A wheeled refrigerator stands on a box-shaped welded frame, 1,098 mm wide and 699 mm deep outside, and 392 mm high. Please design the member that runs along its front and back, at top and bottom.

- At each end it meets a side member at 90°, with the outer faces flush.
- Corner posts 40 mm wide stand between the upper and lower members and leave 1,018 mm clear.
- The upper pair carries the edge of the cabinet's floor sheet, the lower pair the edge of a thin deck. Both need a flat seat.
- At the back a flat cover sheet lies on the outer faces; at the front the folded edges of a panel butt against them. Air slots in the rear cover start 52 mm from the frame's top and bottom edges and must stay open. Machinery begins 50 mm inside the frame.

Worst load: the full cabinet's 3,500 N, shared evenly round the upper frame's 3,594 mm. The floor below gets mopped. We need 320 a year.

The rail needs an upright face for the covers and a level seat for a sheet, so an L section does both. I use stock S235 angle, 40 × 40 × 3 mm. It stays inside the 50 mm and 52 mm limits.

The rail's share of the load is 3,500 × 1,098 / 3,594 = 1,070 N. Over the 1,018 mm span that bends it by 1,070 × 1,018 / 8 = 136,000 Nmm. With a section modulus of about 1,240 mm³ the stress is 110 MPa, under half of the steel's 235 MPa yield, even before the cabinet's walls help.

Both ends are sawn at 45°. The outer face keeps the full 1,098 mm, and the seats of neighbouring members meet in one plane without a notch. One rail serves all four places, turned over for the top. It is powder coated after welding, so the coat covers the seams against mop water.

CAD program (OpenSCAD, mm):

```openscad
// Long rail.

$fn = 96;

WIDTH = 1100;
SKIN = 1;
ANGLE = 40;
ANGLE_T = 3;
BASE_W = WIDTH - 2 * SKIN;

eps = 1;

length = BASE_W;

module angle_section(leg, t) {
    polygon([[0, 0], [leg, 0], [leg, t], [t, t], [t, leg], [0, leg]]);
}

// Plan view of the rail, mitred at 45 degrees at both ends
module mitred() {
    translate([0, 0, -eps])
        linear_extrude(height = ANGLE + 2 * eps)
            polygon([
                [-length / 2 - eps, -eps],
                [length / 2 + eps, -eps],
                [length / 2 - ANGLE - eps, ANGLE + eps],
                [-length / 2 + ANGLE + eps, ANGLE + eps]
            ]);
}

module part() {
    intersection() {
        rotate([90, 0, 90])
            linear_extrude(height = length + 2 * eps, center = true)
                angle_section(ANGLE, ANGLE_T);
        mitred();
    }
}

part();
```
